- Job: closes a vacuum port and holds a removable window. 600 a year.
- Datum: centre of the air face, a bolt hole at 0°.
- Port, CF40: 69.85 to 70 mm across, 12.7 to 13 thick; six 6.7 holes on 58.7; recess 48.3, inner floor 1.2 deep; knife tip 41.9, 0.65 under the vacuum face, outer flank 20°. Helium must reach the gasket.
- Window: 25.4 x 5, 17 clear, lifted out with tweezers, between two 20.35 x 1.78 rubber rings. The outer ring's seat is 1.0 above datum.
- Cap, flat on the air face, in any of six positions: M3 screws on 37, at 30° and every 60°, reaching 5.8 deep; four 4-40 studs on 42.4, from 15° every 90°, reaching 2 deep.
- Load: 40 N of air on the window; 150 °C bakes.
- Shop limit: narrow face grooves 1 mm deep.

The flange must seal twice, so it is stainless 304L, turned from a slug with each sealing face finished on the lathe.

- **Ring groove:** 1.0 mm deep, the shop's limit, with its floor 6.7 mm down. Both rings are then squeezed to (6.7 + 1.0 − 5) / 2 = 1.35 mm, or 24%. The inner wall, 20.6 mm, backs the ring against the air.
- **Pocket:** 25.6 mm centres the window. Its mouth opens to 29 mm for tweezers, which also keeps the guiding wall too short to jam a tilted disc.
- **Bore:** 19 mm, flared towards the vacuum.
- **Recess:** a foot 0.9 mm wide at the wall gives the tool room. Two radial grooves let helium in.
- **Screw holes:** blind, since they lie inside the gasket circle. They are drilled 8.5 mm, leaving 3.0 mm of steel.
- **Stud holes:** twelve, 2.5 mm deep and 30° apart, serve all six cap positions.

CAD program (CadQuery, mm):

```python
"""Flange."""

from math import radians, sqrt, tan
import cadquery as cq

FLANGE_D, FLANGE_T, RIM_CHAMFER = 69.85, 12.7, 1
BOLTS, BOLT_CIRCLE, BOLT_HOLE = 6, 58.7, 6.7
EDGE_BREAK = 0.25
RECESS_D, RECESS_DEPTH = 48.3, 1.2  # CF40 gasket recess
KNIFE_D, KNIFE_DEPTH = 41.9, 0.65  # CF40 knife edge
KNIFE_SLOPE, KNIFE_BACK = 20, 30  # its flanks, from the face and from the axis
TROUGH_W = 0.9  # flat foot of the outer flank at the recess wall, clear of the gasket
ROOT_R = 0.2  # outer corners of the trough and of the seal's groove
LEAK_W, LEAK_DEPTH = 2, 0.75  # two leak-test grooves
FACE_BREAK = 0.2  # edges of the recess and the leak-test grooves; small, so that the wall centres the gasket
APERTURE = 19
FLARE = 2.4  # 45 degree mouth on the vacuum side
WINDOW_T = 5
RING_SQUEEZED = 1.35
POCKET_D = 25.6  # centres the window; outer wall of both ring grooves
MOUTH_D, MOUTH_DEPTH, LEAD_IN = 29, 2.5, 0.5  # room for tweezers; the wall below is too short to wedge in
GROOVE_ID, GROOVE_DEPTH = 20.6, 1  # the inner wall stretches the ring 1% and backs it against the air
LAND_BREAK = 0.2  # lead-in of the lands that the rings slip over
SCREW_CIRCLE, SCREW_START = 37, 180 / BOLTS
SCREW_D = 3
SCREW_HOLE = 3.4
SCREW_CORE, TAPPED_DEPTH, DRILLED_DEPTH = 2.5, 7, 8.5  # blind, so that they cannot leak
SCREW_RELIEF = 1.3  # plain mouth for the thread's run-out under the head
CAGE_SIDE, CAGE_START = 30, 15  # 30 mm optical cage
STUD_HOLE, STUD_DEPTH = SCREW_HOLE, 2.5  # blind room in the flange for the rods' studs
CAGE_CIRCLE = CAGE_SIDE * sqrt(2)
WINDOW_GAP = RING_SQUEEZED - GROOVE_DEPTH
POCKET_DEPTH = WINDOW_T + 2 * WINDOW_GAP
SEAT_DEPTH = POCKET_DEPTH + GROOVE_DEPTH  # within 0.025, as is the cap's groove; Ra 0.8, circular lay
KNIFE_ROOT_D = KNIFE_D - 2 * (RECESS_DEPTH - KNIFE_DEPTH) * tan(radians(KNIFE_BACK))
KNIFE_FOOT_D = RECESS_D - 2 * TROUGH_W
WALL_DEPTH = KNIFE_DEPTH + (KNIFE_FOOT_D - KNIFE_D) / 2 * tan(radians(KNIFE_SLOPE))

flange = (
    cq.Workplane("XY")
    .circle(FLANGE_D / 2)
    .circle(APERTURE / 2)
    .extrude(-FLANGE_T)
    .edges(cq.selectors.RadiusNthSelector(-1))
    .chamfer(RIM_CHAMFER)
)

# Bolt holes
flange = (
    flange.polarArray(BOLT_CIRCLE / 2, 0, 360, BOLTS)
    .hole(BOLT_HOLE)
    .edges(cq.selectors.RadiusNthSelector(0))
    .chamfer(EDGE_BREAK)
)

# Window pocket with its wide mouth, and the seal's groove
pocket = (
    cq.Workplane("XZ")
    .moveTo(0, 0)
    .lineTo(0, -POCKET_DEPTH)
    .lineTo(GROOVE_ID / 2, -POCKET_DEPTH)
    .lineTo(GROOVE_ID / 2, -SEAT_DEPTH)
    .lineTo(POCKET_D / 2 - ROOT_R, -SEAT_DEPTH)
    .tangentArcPoint((ROOT_R, ROOT_R))
    .lineTo(POCKET_D / 2, -MOUTH_DEPTH - LEAD_IN)
    .lineTo(POCKET_D / 2 + LEAD_IN, -MOUTH_DEPTH)
    .lineTo(MOUTH_D / 2, -MOUTH_DEPTH)
    .lineTo(MOUTH_D / 2, -EDGE_BREAK)
    .lineTo(MOUTH_D / 2 + EDGE_BREAK, 0)
    .close()
    .revolve(360, (0, 0, 0), (0, 1, 0))
)
flange = (
    flange.cut(pocket)
    .faces(cq.selectors.NearestToPointSelector((0, 0, -POCKET_DEPTH)))
    .edges()
    .chamfer(LAND_BREAK)
)

# Gasket recess, knife edge and flared mouth
recess = (
    cq.Workplane("XZ", origin=(0, 0, -FLANGE_T))
    .moveTo(0, 0)
    .lineTo(RECESS_D / 2 + FACE_BREAK, 0)
    .lineTo(RECESS_D / 2, FACE_BREAK)
    .lineTo(RECESS_D / 2, WALL_DEPTH - ROOT_R)
    .tangentArcPoint((-ROOT_R, ROOT_R))
    .lineTo(KNIFE_FOOT_D / 2, WALL_DEPTH)
    .lineTo(KNIFE_D / 2, KNIFE_DEPTH)
    .lineTo(KNIFE_ROOT_D / 2, RECESS_DEPTH)
    .lineTo(APERTURE / 2 + FLARE, RECESS_DEPTH)
    .lineTo(APERTURE / 2, RECESS_DEPTH + FLARE)
    .lineTo(0, RECESS_DEPTH + FLARE)
    .close()
    .revolve(360, (0, 0, 0), (0, 1, 0))
)
flange = flange.cut(recess)

# Leak-test grooves, from the rim into the recess, clear of the knife edge
leak_plane = cq.Workplane("XY", origin=(0, 0, -FLANGE_T))
leak_grooves = (
    leak_plane.rect(LEAK_W, FLANGE_D)
    .extrude(LEAK_DEPTH)
    .cut(leak_plane.circle((KNIFE_D + RECESS_D) / 4).extrude(LEAK_DEPTH))
)
flange = flange.cut(leak_grooves).edges("|Y").edges("<Z").chamfer(FACE_BREAK)

# Blind tapped holes for the cap
flange = (
    flange.polarArray(SCREW_CIRCLE / 2, SCREW_START, 360, BOLTS)
    .cboreHole(SCREW_D, SCREW_HOLE, SCREW_RELIEF, TAPPED_DEPTH)
    .polarArray(SCREW_CIRCLE / 2, SCREW_START, 360, BOLTS)
    .hole(SCREW_CORE, DRILLED_DEPTH)
)

# Cage rod studs find a hole in each of the cap's six positions
flange = flange.polarArray(CAGE_CIRCLE / 2, CAGE_START, 360, 2 * BOLTS).hole(STUD_HOLE, STUD_DEPTH)

result = flange
```
